A floating robot pushes itself through paddy mud with a right-handed helical screw, built from eight equal segments that fill 376 mm between two end caps of 62 mm diameter. The caps bear on the outer rims, unwelded, and have four drain notches each, 10 x 4 mm. The segments slide onto a 16 mm square bar that turns them at up to 300 rpm with up to 1.5 N m; the flights must run on from one segment to the next with a lead of 300 to 330 mm, may sweep up to 110 mm across, and take 50 N from a stone on the edge of one flight. The inside has to stay free of water and mud, and 4,000 segments are needed a year.

Each segment is 47 mm long. A helix normally needs a mould that unscrews; I avoid that by keeping the twist smaller than the spacing of the flights. Five flights stand 72° apart and twist 54°, so from the end none covers the next and the mould opens straight along the axis. The lead is 47 x 360 / 54 = 313 mm.

The same numbers solve the joint. A square hub allows only quarter turns, and 54° plus three spacings of 72° is 270°, so each segment sits three quarter turns on from the last and the flights meet.

The segment is cored from both ends, which leaves a 2 mm web in the middle and a core wall that thins with the draft, from 3.15 mm at the web to 2.5 mm round most of each rim. Polypropylene is tough and welds well, so rim and hub are welded to the next segment's and shut a tight cell. Eight segments shut seven such cells. The half-cell at each end of the row stays open to its end cap: water and mud get in there, which misses the brief, and have to be hosed out through the cap's notches. To keep them out, a 2 mm polypropylene ring must be let in flush at each end of the row, between rim and hub, and welded to both all round; the notches then drain only the cap. The flights reach 90 mm across and are 5 mm thick at the root, measured round the core. They lean 32° there, so square to their faces they have 5 x cos 32° = 4.2 mm. A stone presses on one spot, and by the root its load has spread about 14 mm each way: 50 x 14 / (28 x 4.2² / 6) = 8.5 MPa. At a flight's end, which is not welded to the next, it spreads one way only: 50 x 14 / (14 x 4.2² / 6) = 17 MPa.

Polypropylene yields at about 30 MPa, so the flights' ends take the stone. With a 3.6 mm root, which is 3.05 mm square to the face, they would not: 50 x 14 / (14 x 3.05² / 6) = 32 MPa. The core's wall takes the same moment, half to each side, and so has 2.5 mm at the rims: 25 x 14 / (14 x 2.5² / 6) = 24 MPa. A wall of 2 mm at the web would thin to 1.35 mm there, and reach 25 x 14 / (14 x 1.35² / 6) = 82 MPa. The flights' edge is 4 mm thick. It leans 41°, so its 4 mm are only 3 mm square to the face, and a stone on the corner of a flight's end bends it across that corner, where each section is twice as wide as its lever is long: 50 / (2 x 3² / 6) = 17 MPa. With 3 mm, which is 2.25 mm square to the face, it would be 50 / (2 x 2.25² / 6) = 30 MPa, with nothing left before it yields.

The model, in build123d, still lacks the end rings:

```python
"""Right-hand segment."""

import math
from functools import cache
from build123d import *

SCREW_Z = 45
DRAFT = 0.6
SCREW_D, CORE_D, STARTS = 2 * SCREW_Z, 62, 5
SEGMENT_L = 47
SEGMENT_TWIST = 54
FLIGHT_ROOT = 5
FLIGHT_TIP = 4
SEGMENT_WALL = 2
CORE_WALL = 3.15  # at the web; the draft leaves 2.5 at the rims, which carry the flights' ends
CORE_DRAFT = 1
SPINE_SOCKET = 16.3
UP = (Align.CENTER, Align.CENTER, Align.MIN)
SIDES = (-1, 1)


def tan(degrees):
    return math.tan(math.radians(degrees))


def sector(inner, outer, first, last, twist=0):
    """A sector of a ring between two angles, one segment long, twisted along it."""
    with BuildSketch() as face:
        with BuildLine():
            arcs = [CenterArc((0, 0), r, first, last - first) for r in (inner, outer)]
            for end in (0, 1):
                Line(arcs[0] @ end, arcs[1] @ end)
        make_face()
    if twist:
        return Solid.extrude_linear_with_rotation(face.face(), (0, 0, 0), (0, 0, SEGMENT_L), twist)
    return Solid.extrude(face.face(), (0, 0, SEGMENT_L))


SEAM = (360 / STARTS - SEGMENT_TWIST) / 2  # the mould's halves meet this many degrees from the ends of each flight


def beside_flight(way, inner, outer, gap=0):
    """What lies above (1) or below (-1) the first flight, as far as the seams."""
    reach = 360 / STARTS + SEAM
    first, last = (-reach, -gap) if way > 0 else (gap, reach)
    return sector(inner - 1, outer + 1, first, last, SEGMENT_TWIST).intersect(sector(inner, outer, -SEAM, SEGMENT_TWIST + SEAM))[0]


def flight():
    root, tip = CORE_D / 2 - 1.5, SCREW_D / 2
    with BuildSketch() as section:
        with BuildLine():
            sides = Polyline((tip - 1, -FLIGHT_TIP / 2), (root, -FLIGHT_ROOT / 2), (root, FLIGHT_ROOT / 2), (tip - 1, FLIGHT_TIP / 2))
            Spline(sides @ 0, (tip, 0), sides @ 1)
        make_face()
    return Solid.extrude_linear_with_rotation(section.face(), (0, 0, 0), (0, 0, SEGMENT_L), SEGMENT_TWIST)


@cache
def make_right_segment():
    """Rim and hub are hot-plate welded to the next segment's, which shuts the cell between their webs. Drawn as welded, without the stock that melts"""
    r, half, lean = CORE_D / 2, SEGMENT_L / 2, SEGMENT_L * tan(CORE_DRAFT)
    reliefs = []  # the core has its draft away from the flights, both ways
    for way, (low, high) in ((1, (r, r - lean)), (-1, (r - lean, r))):
        with BuildPart() as relief:
            add(beside_flight(way, r - 2, r + 2, 1))
            Cone(low, high, SEGMENT_L, align=UP, mode=Mode.SUBTRACT)
        reliefs.append(relief.part)
    with BuildPart() as segment:
        Cylinder(r + 1, SEGMENT_L, align=UP)
        for relief in reliefs:
            with PolarLocations(0, STARTS):
                add(relief, mode=Mode.SUBTRACT)
        with PolarLocations(0, STARTS):
            add(flight())
        for way in SIDES:  # cored from both ends, round a square hub
            with BuildSketch(Plane((0, 0, half + way * SEGMENT_WALL / 2), z_dir=(0, 0, way))):
                Circle(r - CORE_WALL - lean / 2)
                RectangleRounded(SPINE_SOCKET + 2 * SEGMENT_WALL + lean, SPINE_SOCKET + 2 * SEGMENT_WALL + lean, SEGMENT_WALL, mode=Mode.SUBTRACT)
            extrude(amount=half, taper=-DRAFT, mode=Mode.SUBTRACT)
            loft([square(SPINE_SOCKET, half), square(SPINE_SOCKET + SEGMENT_L * tan(DRAFT), half + way * half)], mode=Mode.SUBTRACT)
    return segment.part


def square(width, z):
    with BuildSketch(Plane.XY.offset(z)) as face:
        Rectangle(width, width)
    return face.sketch


result = make_right_segment()
```
